This hub joins a strain wave gear to the tool flange of a robot wrist and turns in one crossed roller bearing. Heights run up from the bearing's lower face.
- Bearing: 40 mm bore, 10 wide. Its inner ring is 52 mm across, and the fixed outer ring starts at 53. The inner ring must be clamped.
- Gear's flexible cup, above: boss 27.2 mm across, lower face at 16.1, 10 mm bore, six holes for M5 on 19. The thin web round the boss must flex freely.
- Tool flange, below: it presses on the inner ring at height 0, and has a 30 mm bore down to -7.3, holes for four M4 screws of class 12.9 on 16, and a 4 mm radial slot at radius 10 that fixes its angle.
- Loads: 43 N m at peak, 240 N downward.
- 300 a year.

Every face here has to run true to one axis, so the hub is a turned piece in C45 with drilled and tapped ends.

Its 48 mm shoulder sits on the bearing's inner ring. The 40 mm seat stops 0.5 short of the ring's lower face, and the end stops at -7, 0.3 clear of the flange's floor. The four M4 screws from below therefore clamp the ring and nothing else. With 27 kN, a friction of 0.12 and a mean radius of 22 mm, the joint slips at about 71 N m, above the 43.

A 30 mm pilot centres the flange. A 4 mm dowel hole at radius 10 only sets its angle. On top, a 27 mm pad stands 1.5 proud, so the cup's web can flex. A 10 mm spigot, 3 long, centres the boss, and six M5 threads hold it. They end about 2.7 mm above the M4 holes.

CAD program (FreeCAD, mm):

```python
"""Output hub. The bearing's lower face, the brief's height 0, lies at z = -92 here."""

import math
import FreeCAD as App
import Part
from FreeCAD import Vector

LEAD_IN = 0.5
PITCH = {3: 0.5, 4: 0.7, 5: 0.8, 6: 1, 8: 1.25, 10: 1.5, 12: 1.75, 16: 2}
DRILL_POINT = 140


def polar(r, angle):
    return r * math.cos(math.radians(angle)), r * math.sin(math.radians(angle))


def ring(d, count, start=0):
    """Spots evenly spaced on a bolt circle."""
    return [polar(d / 2, start + 360 * k / count) for k in range(count)]


def up(z):
    return App.Placement(Vector(0, 0, z), App.Rotation())


def down(z):
    return App.Placement(Vector(0, 0, z), App.Rotation(Vector(1, 0, 0), 180))


def turn(profile):
    """Revolves a half section of (radius, height) about the z axis."""
    points = [Vector(r, 0, z) for r, z in profile]
    face = Part.Face(Part.makePolygon(points + points[:1]))
    return face.revolve(Vector(0, 0, 0), Vector(0, 0, 1), 360)


def steps(*rows, edge=LEAD_IN):
    """A stepped contour of (radius, height) from rows of (diameter, from, to), each outer corner chamfered."""
    points = []
    for k, (d, a, b) in enumerate(rows):
        first, last = k == 0 or rows[k - 1][0] < d - 2 * edge, k == len(rows) - 1 or rows[k + 1][0] < d - 2 * edge
        points += [(d / 2 - edge, a), (d / 2, a + edge)] if first else [(d / 2, a)]
        points += [(d / 2, b - edge), (d / 2 - edge, b)] if last else [(d / 2, b)]
    return points


def holes(face, spots, d, depth, thread=False):
    """Like holes from one face. With a thread, d is its major diameter and the tap drill goes three pitches further."""
    core = round(d - PITCH[d] + 0.01, 1) if thread else d
    drilled = depth + (3 * PITCH[d] if thread else 0)
    point = core / 2 / math.tan(math.radians(DRILL_POINT / 2))
    pilot = [(core / 2, -depth), (core / 2, -drilled)] if thread else []
    tool = turn([(0, 0), (d / 2, 0), (d / 2, -depth), *pilot, (0, -drilled - point)])
    return [tool.transformed((face * App.Placement(Vector(u, v, 0), App.Rotation())).toMatrix()) for u, v in spots]


WAVE_W = 6.5
WAVE_CUP = 21.4
WAVE_BORE = 10
WAVE_OUT_SPOTS = ring(19, 6)
WAVE_OUT_SCREW = 5
CROSS_BORE = 40
CROSS_W = 10
SPLINE_TOP = -48
CROSS_Z = -92
SPLINE_Z = SPLINE_TOP - WAVE_W
HUB_TOP = SPLINE_Z - WAVE_CUP
HUB_FOOT = -99
HUB_PILOT = 30
FLANGE_SPOTS = ring(16, 4, 45)
FLANGE_SCREW = 4
HUB_DOWEL_SPOT, HUB_DOWEL, HUB_DOWEL_IN = (10, 0), (4, 10), 6  # clocks the tool flange
OUTPUT_HUB = steps(
    (HUB_PILOT - 0.02, HUB_FOOT, CROSS_Z + 0.5),
    (CROSS_BORE, CROSS_Z + 0.5, CROSS_Z + CROSS_W),
    (48, CROSS_Z + CROSS_W, HUB_TOP - 1.5),
    (27, HUB_TOP - 1.5, HUB_TOP),
    (WAVE_BORE - 0.02, HUB_TOP, HUB_TOP + 3),
)

cup = holes(up(HUB_TOP), WAVE_OUT_SPOTS, WAVE_OUT_SCREW, 8, thread=True)
flange = holes(down(HUB_FOOT), FLANGE_SPOTS, FLANGE_SCREW, 6.5, thread=True)
dowel = holes(down(HUB_FOOT), [HUB_DOWEL_SPOT], HUB_DOWEL[0], HUB_DOWEL_IN + 1)

hub = turn(OUTPUT_HUB + [(0, OUTPUT_HUB[-1][1]), (0, OUTPUT_HUB[0][1])])
hub = hub.cut(cup + flange + dowel)

result = hub
Part.show(result)
```
